This part closes the front of a tunnel machine's chassis and carries the hoses to its two front jacks. Heights are from the ground, widths from the centre line.

- Behind it lies a closed box beam, 300 mm square, from 430 to 730 mm high and 1,035 mm to each side.
- The jack hoses and cables come forward above the beam, in a bundle at 100 mm to each side and 785 mm up. Each bundle needs about 100 mm of free width.
- They run outward in clips. Each clip takes one M8 screw, at 480 mm out and 747 mm up, and at 930 mm out and 657 mm up.
- Provide a spare M16 fixing point at 700 mm out and 675 mm up on each side.
- The jack legs begin 1,050 mm out. Keep 300 mm of ground clearance.
- It takes knocks from loose rock.
- 40 a year.

The part has to shield a beam and hold hoses, so one flat plate does it: S355, 20 mm thick, laser-cut and welded to the beam.

It is 2,000 mm wide, which leaves 50 mm to each jack leg. The top edge is a gable. At the middle it must stand above the hose openings, so it rises to 955 mm. At the ends it only has to cover the beam, so it falls to 730 mm. The lower edge is at 400 mm in the middle and drops to 340 mm at the rounded outer corners.

Two 110 mm holes pass the bundles, and their lower edges are level with the beam's top. The clip and spare holes are tapped in the plate, because the closed beam behind leaves no room for nuts at most of them. Nothing else is cut in the plate. Between 430 and 730 mm up it lies against the closed beam, so nothing could pass through a window there, which would only leave the beam bare to rock and hold wet dirt against it.

CAD program (build123d, mm):

```python
"""Front plate."""

import math
from build123d import *

FRAME_BOTTOM = 400
CLIPS = ((480, 785), (930, 695))
CLIP_BOLT = 38
FRONT_BOLT = (700, 675)
FRONT_T = 20
FRONT_HALF = 1000
GABLE_Z = 955
EAVE_Z = 730
SIDES = (1, -1)


def polar(r, angle, about=(0, 0)):
    return about[0] + r * math.cos(math.radians(angle)), about[1] + r * math.sin(math.radians(angle))


def heading(a, b):
    return math.degrees(math.atan2(b[1] - a[1], b[0] - a[0]))


def corners(x, y, about=(0, 0)):
    return sorted({(about[0] + a * x / 2, about[1] + b * y / 2) for a in SIDES for b in SIDES})


def outline(*nodes):
    """A closed outline, anticlockwise. (x, y) is a corner; (x, y, r) a round of radius r about that centre, hollow if r is negative."""
    nodes = [(*node, 0)[:3] for node in nodes]
    ways = [heading(a, b) - math.degrees(math.asin((b[2] - a[2]) / math.dist(a[:2], b[:2]))) for a, b in zip(nodes, nodes[1:] + nodes[:1])]
    with BuildSketch(mode=Mode.PRIVATE) as sketch:
        with BuildLine():
            for k, (x, y, r) in enumerate(nodes):
                ahead, came, goes = nodes[(k + 1) % len(nodes)], ways[k - 1], ways[k]
                if r:
                    turn = (goes - came) % 360 - (360 if r < 0 else 0)
                    ThreePointArc(*(polar(r, came + turn * part - 90, (x, y)) for part in (0, 0.5, 1)))
                Line(polar(r, goes - 90, (x, y)), polar(ahead[2], goes - 90, ahead))
        make_face()
    return sketch.sketch


def symmetric(*half):
    """An outline from its half on the +x side, listed upward."""
    return outline(*half, *[(-node[0], *node[1:]) for node in reversed(half) if node[0]])


def holes(d, *spots):
    with Locations(*spots):
        Hole(d / 2)


with BuildPart() as plate:
    extrude(symmetric((560, FRAME_BOTTOM), (FRONT_HALF - 45, 375, 35), (FRONT_HALF, EAVE_Z), (0, GABLE_Z)), FRONT_T / 2, both=True)
    holes(110, *corners(200, 0, (0, 785)))  # for the jacks' hoses
    holes(16, *corners(2 * FRONT_BOLT[0], 0, (0, FRONT_BOLT[1])))  # spare mounting points, plugged by bolts
    holes(8, *[(s * y, z - CLIP_BOLT) for s in SIDES for y, z in CLIPS])

result = plate.part
```
